- Hinge pin for the end of a boom-swing cylinder on a drill rig; it stands upright.
- Datum: top face of the upper lug, on the pin axis.
- Two lugs, each 25 mm thick and bored 60 mm, with 62 mm between them; the lower one ends 112 mm below the datum.
- Between them: a cylinder eye 60 mm wide with a bronze bush of 60 mm bore, which swings on the pin.
- Upper lug: two M10 threads, 44 mm either side of the axis.
- Load: 190 kN across the axis, reversing.
- The pin must not turn in the lugs, and must be removable from above.
- Greased by gun from above through an M10 x 1 nipple.
- Wet grit. 40 a year.

The load crosses two shear planes: 190,000 / (2 x 2,809 mm²) = 34 MPa. Bending between lugs and eye is higher, about 2.7e6 N mm / 21,000 mm³ = 129 MPa. 42CrMo4 carries that easily, and its surface can be hardened and ground for the bush.

The pin is turned in one piece, 59.8 mm in diameter and 112 mm long, so it ends flush with the lower lug and needs no cap below. A flange of 110 x 12 mm rests on the upper lug. Two M10 bolts through it stop the pin from turning and from climbing out. A shallow relief under the flange lets it seat flat.

A grease way runs down from the flange's centre to a 5 mm cross hole 56 mm below the lug's top, in the middle of the bush.

The part in CadQuery (millimetres):

```python
"""Short flanged pin. The origin is the brief's datum, but z runs down the pin: the flange lies at negative z."""

import cadquery as cq

STOUT = 25
PIN_PLAY = 0.2
SIDE_PLAY = 1
NIPPLE_THREAD, NIPPLE_DEPTH, NIPPLE_WAY, NIPPLE_HOLE = 10, 8, 9, 5
CLEAR = {10: 11}
PIN_FLANGE, PIN_FLANGE_T, PIN_FLANGE_SCREW = 110, 12, 44
LARGE_PIN, LARGE_EYE_W = 60, 60
FORK_IN = LARGE_EYE_W / 2 + SIDE_PLAY
FORK_OUT = FORK_IN + STOUT


def turned(*points):
    """Revolves corners (diameter, z) about Z."""
    return cq.Workplane("XZ").polyline([(d / 2, z) for d, z in points]).close().revolve(360, (0, 0), (0, 1))


def grease_way(feed, reach):
    """A tapped way that runs in from the flange, and a cross hole at the height feed, reach long."""
    start, floor = -PIN_FLANGE_T, feed + NIPPLE_HOLE
    way = turned(
        (0, start),
        (NIPPLE_THREAD, start),
        (NIPPLE_THREAD, start + NIPPLE_DEPTH),
        (NIPPLE_WAY, start + NIPPLE_DEPTH),
        (NIPPLE_WAY, floor),
        (0, floor + 0.6 * NIPPLE_WAY / 2),
    )
    cross = cq.Workplane("XZ", origin=(0, 0, feed)).circle(NIPPLE_HOLE / 2).extrude(reach + 1)
    return way.union(cross)


def flanged_pin_blank(grip):
    shank = LARGE_PIN - PIN_PLAY
    return turned(
        (0, -PIN_FLANGE_T),
        (PIN_FLANGE - 3, -PIN_FLANGE_T),
        (PIN_FLANGE, 1.5 - PIN_FLANGE_T),
        (PIN_FLANGE, 0),
        (shank - 1, 0),
        (shank - 1, 3),
        (shank, 3),
        (shank, grip - 2),
        (shank - 2, grip),
        (0, grip),
    )


grip = 2 * FORK_OUT  # what the pin spans
feed = FORK_OUT

screw_holes = (
    cq.Workplane("XY", origin=(0, 0, -PIN_FLANGE_T - 1))
    .pushPoints([(PIN_FLANGE_SCREW, 0), (-PIN_FLANGE_SCREW, 0)])
    .circle(CLEAR[10] / 2)
    .extrude(PIN_FLANGE_T + 2)
)

result = flanged_pin_blank(grip).cut(screw_holes).cut(grease_way(feed, LARGE_PIN / 2))
```
